A probe positioner's base grips a steel plate by magnets. This part swings four of them, with or against fixed ones. Heights are from the top of the thrust washer it lies on.

- Pivot: 4 mm pin. A wave washer, 0.5 mm high when pressed, lies between this part and a roof at 2.5 mm.
- Magnets: four discs 6 x 2 mm, poles alternating, at radius 13.5 mm. They must hang 0.3 mm above iron shoes whose tops are at -1.75 mm.
- Room: an opening 45 mm across, from -0.25 to 2.25 mm, with a window to the rear for the hand.
- Swing: 45° each way, to stop edges whose lines pass 2.5 mm from the pivot's axis.
- Finger knob: 9.5 mm across, on a 2.5 mm pin. It must pass the base's corners, which reach 38 mm from the pivot.
- Push at the knob: up to 15 N, estimated.
- 360 a year.

Disc and lever are one piece, laser-cut from 2 mm stainless 430. This grade is magnetic, so the disc closes the flux behind the four magnets. The thickness is what the washer leaves: 2.5 - 0.5 = 2 mm, with 0.25 mm free above and below.

The magnets' seats are milled afterwards, 0.55 mm deep. Each 2 mm magnet then hangs out 1.45 mm and ends 0.3 mm above its shoe, with 1.45 mm of steel left behind it.

The lever is 5 mm wide, so its flanks lie flat on the stop edges 2.5 mm from the pivot's axis. The knob's pin stands 44.5 mm out: 44.5 - 4.75 - 38 leaves at least 1.75 mm between knob and corner.

At the disc's rim the lever bends under 15 N × 22.5 mm = 340 N mm. Its section of 5 x 2 mm has 8.3 mm³, which gives about 40 N/mm².

CAD program (FreeCAD, mm):

```python
"""Magnet rotor."""

import math

import FreeCAD as App
import Part
from FreeCAD import Vector

PRESS = 0.02  # on a pressed shaft
SMALL_PIN_D = 2.5  # ISO 2338
ROTOR_D, ROTOR_T = 44, 2
ROTOR_BORE = 4.1
LEVER_L = 44.5
LEVER_W = 5
MAGNET_D = 6
MAGNET_R = 13.5
MAGNET_SUNK = 0.55
MAGNETS = [(MAGNET_R, 0), (0, MAGNET_R), (-MAGNET_R, 0), (0, -MAGNET_R)]


def drill(part, places, d, depth):
    """Holes going up from the underside."""
    return part.cut([Part.makeCylinder(d / 2, depth, Vector(x, y, 0)) for x, y in places])


def pin_seat(part, places, d, depth):
    """Reamed under size, for pressed ISO 2338 dowels."""
    return drill(part, places, d - PRESS, depth)


# Disc and lever in one outline
r = ROTOR_D / 2
w = LEVER_W / 2
root_x = -math.sqrt(r**2 - w**2)  # where the lever meets the disc

root_low = Vector(root_x, -w, 0)
root_high = Vector(root_x, w, 0)
tip_high = Vector(-LEVER_L, w, 0)
tip_low = Vector(-LEVER_L, -w, 0)

plan = Part.Wire([
    Part.Arc(root_low, Vector(r, 0, 0), root_high).toShape(),
    Part.LineSegment(root_high, tip_high).toShape(),
    Part.Arc(tip_high, Vector(-LEVER_L - w, 0, 0), tip_low).toShape(),
    Part.LineSegment(tip_low, root_low).toShape(),
])

rotor = Part.Face(plan).extrude(Vector(0, 0, ROTOR_T))
rotor = drill(rotor, [(0, 0)], ROTOR_BORE, ROTOR_T)
rotor = pin_seat(rotor, [(-LEVER_L, 0)], SMALL_PIN_D, ROTOR_T)
rotor = drill(rotor, MAGNETS, MAGNET_D + 0.1, MAGNET_SUNK)

result = rotor
Part.show(result)
```
